- Centre body of a small servo, 22.2 mm between covers; passes a 40.5 x 20.5 mm opening.
- Datum (mm): body centre, upper joint; x toward motor, z up.
- Covers: eight-sided sockets, 37.4 x 17.4, 0.8 O-rings.
- Press fits: bearing 13 x 3.5 (x -10, foot z -5.35); knurled pin seat 5.04 x 3.6 (x 1, foot -5.2); knurled bush 4.04 x 2.6 (x 10, top 3.97).
- Gears: 14.7 across (x 1, z -1.57 to -0.42); 14.5 across (x 10, from z 0), bore 6.6.
- Motor: 16, boss 6, x 9.4, face z -6; pinion 3.2, to z -0.2.
- Potentiometer: 13, bushing 4, x -10, face z -7.2; lug 2.1, x -14.5.
- Board: 15.1 wide, top z -20.7.
- Four M2 screws, 35.4 x 15.4.
- Output rib, 2 wide, 7.3 radius, above z -1.45, stops at ±94° from -x: 2.94 N m.
- Sheds 2 W; lasting blue; 30 g maximum; 50,000 a year.

The stop decides the material. 2.94 N m at about 6.9 mm is 430 N, on a contact of roughly 0.7 x 3.15 mm: 195 MPa. 6061-T6 bears that, carries the heat and anodises blue. Zinc would weigh over 50 g.

It is milled from both sides. On top, the 14.7 mm gear sits in a well that reaches under the bush's post. The well is lengthened by 1.5 mm, so that the gear can be lowered beside the post and slid under it. The stop's track ends in squared slots, so the rib lands on flat faces.

Below, the motor has a 16.1 mm bore, with 0.05 mm all round for adhesive, and its boss centres it. The bay's side walls are undercut to 1.3 mm to save weight, which leaves a 1 mm ledge for the board. A spigot 1.7 mm high at each joint locates the covers and carries the O-ring. The screws pass through 2.2 mm holes.

CAD program (CadQuery, mm):

```python
"""Middle case."""

from math import cos, pi, radians, sin, tan
import cadquery as cq

body_l, body_w, corner_r = 40, 20, 1.5
cap_h = 5.8
case_h = 22.2
deck_z = cap_h + case_h  # the joint of case and cover: heights in the case, the cover and the gear train count from here
lead_in = 0.3
output_x = -10


def centres(pinion, wheel):
    (module, pinion_teeth), (_, wheel_teeth) = pinion, wheel
    return module * (pinion_teeth + wheel_teeth) / 2


# Gears: module, teeth
motor_pinion, wheel_1 = (0.3, 8), (0.3, 48)
pinion_2, wheel_3 = (0.4, 9), (0.4, 36)
pinion_3, output_wheel = (0.5, 11), (0.5, 33)
centre_x = output_x + centres(pinion_3, output_wheel)
far_x = centre_x + centres(pinion_2, wheel_3)
motor_x = centre_x + centres(motor_pinion, wheel_1)
end_play = 0.03
bush_d = 4
bush_l = 2.6
seat_d = 5
seat_z = -5.2
wheel_2_z = 0
drum_h = 6
drum_roof = 2
bearing_d = 13
lower_bearing_z = -5.35
deck_seat_d = bearing_d - 0.01
relief_d, relief_h = 11.4, 0.2  # a seat's shoulder touches the outer ring only
travel, overtravel = 180, 4
stop_w = 2
stop_r = 7.3
track_r, track_w, track_arc, track_end_w = 5.9, 3.2, 174, 1.6
spigot_half = 8.65
spigot_h = 1.7
rim_half = 7.7
corner_inset = 3.7  # all eight-sided outlines have the same corner centres at the output end
screw_pitch = (35.4, 15.4)
screw_hole = 2.2
deck_floor, well_floor, well_r, post_d = -0.3, -1.7, 7.6, 6
well_slide = 1.5  # gear 1 is lowered so far off its place, and slid under the post into mesh
post_top = wheel_2_z + drum_h - drum_roof - end_play
bearing_way_d = bearing_d + 0.2
bay_half, bay_roof, bay_end, glue_gap = 7, -7.2, motor_x - 1, 0.1
undercut_r, undercut_end, ledge_t = 8.7, 3, 1  # the bay's walls are thinned above the board's ledge
motor_z, motor_seat_depth, motor_drill, drill_past, pinion_room_d, pinion_room_top = -6, 1.5, 5.9, 0.5, 4.1, 0.2
motor_d = 16
motor_boss_d = 6
pot_bush_d = 4
lug_d = 2.1
lug_r = 4.5
board_z = 6.1
board_t = 1.2


def octagon_corners(half, end=-output_x):
    """The outline that the case joints and rooms share: half wide, closing round the output axis and round x = end."""
    side = half * tan(pi / 8)
    right = [(end + side, -half), (end + half, -side), (end + half, side), (end + side, half)]
    return right + [(output_x - side, half), (output_x - half, side), (output_x - half, -side), (output_x - side, -half)]


def octagon_radius(half):
    return half - corner_inset


def octagon(half, z, top, end=-output_x):
    return (
        cq.Workplane(origin=(0, 0, z))
        .polyline(octagon_corners(half, end)).close()
        .extrude(top - z)
        .edges("|Z").fillet(octagon_radius(half))
    )


def slot(x1, x2, r, z, top):
    """A slot along x, given by the centres of its ends."""
    return cq.Workplane(origin=((x1 + x2) / 2, 0, z)).slot2D(x2 - x1 + 2 * r, 2 * r).extrude(top - z)


def turned(x, points):
    """A piece turned round the upright axis at x, from (diameter, z) points."""
    return (
        cq.Workplane("XZ", origin=(x, 0, 0))
        .polyline([(d / 2, z) for d, z in points]).close()
        .revolve(360, (0, 0), (0, 1))
    )


def track_end(side):
    """A slot square off the track where the rib's flank meets it."""
    return (
        cq.Workplane()
        .center(-(track_r + stop_r) / 2, side * (track_end_w - stop_w) / 2)
        .slot2D(stop_r - track_r + track_end_w, track_end_w)
        .extrude(spigot_h - well_floor)
        .rotate((0, 0, 0), (0, 0, 1), side * (travel / 2 + overtravel))
        .translate((output_x, 0, well_floor))
    )


bottom = -case_h - spigot_h
case = (
    cq.Workplane(origin=(0, 0, -case_h))
    .box(body_l, body_w, case_h, centered=(True, True, False))
    .edges("|Z").fillet(corner_r)
    .union(octagon(spigot_half, bottom, spigot_h))
    .faces("<Z or >Z").edges().chamfer(lead_in)
)

# Deck: the room of gear 2 with its post, and the well of gear 1, which reaches under the post
well_x = centre_x - well_slide
post = cq.Workplane(origin=(far_x, 0, deck_floor)).circle(post_d / 2).extrude(post_top - deck_floor)
case = (
    case.cut(slot(well_x, far_x, well_r, deck_floor, spigot_h))
    .union(post)
    .cut(slot(well_x, centre_x, well_r, well_floor, 0))
)

# The stop's track, and the seats of the lower bearing, the centre pin's bronze and the post's bush
track_in, track_out = track_r - track_w / 2, track_r + track_w / 2
end_x, end_y = -cos(radians(track_arc / 2)), sin(radians(track_arc / 2))
track = (
    cq.Workplane(origin=(output_x, 0, well_floor))
    .moveTo(track_out * end_x, track_out * end_y)
    .threePointArc((-track_out, 0), (track_out * end_x, -track_out * end_y))
    .tangentArcPoint((track_in * end_x, -track_in * end_y), relative=False)
    .threePointArc((-track_in, 0), (track_in * end_x, track_in * end_y))
    .tangentArcPoint((track_out * end_x, track_out * end_y), relative=False)
    .close()
    .extrude(spigot_h - well_floor)
)
case = case.cut(track).cut(track_end(1)).cut(track_end(-1))
steps = [(0, spigot_h), (bearing_way_d, spigot_h), (bearing_way_d, well_floor), (deck_seat_d, well_floor - (bearing_way_d - deck_seat_d) / 2),
         (deck_seat_d, lower_bearing_z), (relief_d, lower_bearing_z), (relief_d, lower_bearing_z - relief_h), (0, lower_bearing_z - relief_h)]
case = case.cut(turned(output_x, steps))
for x, d, top, floor in ((centre_x, seat_d, well_floor, seat_z), (far_x, bush_d, post_top, post_top - bush_l)):
    case = case.cut(turned(x, [(0, top), (d + 2 * lead_in, top), (d, top - lead_in), (d, floor), (0, floor)]))

# Underside: the board's ledge, the bay, and the seats of motor and potentiometer
ledge_z = board_z + board_t - deck_z
case = (
    case.cut(octagon(rim_half, bottom, ledge_z, bay_end))
    .cut(octagon(bay_half, bottom, bay_roof, bay_end))
    .cut(slot(output_x, undercut_end, undercut_r, ledge_z + ledge_t, bay_roof))
)
boss_top = motor_z + motor_seat_depth
drill_top = boss_top + drill_past
motor_seat = [(0, bottom), (motor_d + glue_gap, bottom), (motor_d + glue_gap, motor_z),
              (motor_boss_d + 2 * lead_in, motor_z), (motor_boss_d, motor_z + lead_in), (motor_boss_d, boss_top),
              (motor_drill, boss_top), (motor_drill, drill_top),
              (pinion_room_d, drill_top), (pinion_room_d, pinion_room_top), (0, pinion_room_top)]
pot_d = pot_bush_d + glue_gap
pot_seat = [(0, bay_roof), (pot_d + 2 * lead_in, bay_roof), (pot_d, bay_roof + lead_in), (pot_d, lower_bearing_z), (0, lower_bearing_z)]
lug_hole = (
    cq.Workplane(origin=(output_x - lug_r, 0, bottom))
    .circle((lug_d + glue_gap) / 2)
    .extrude(lower_bearing_z - bottom)
)
case = case.cut(turned(motor_x, motor_seat)).cut(turned(output_x, pot_seat)).cut(lug_hole)

screw_holes = (
    cq.Workplane(origin=(0, 0, bottom))
    .rarray(*screw_pitch, 2, 2)
    .circle(screw_hole / 2)
    .extrude(spigot_h - bottom)
)
result = case.cut(screw_holes)
```
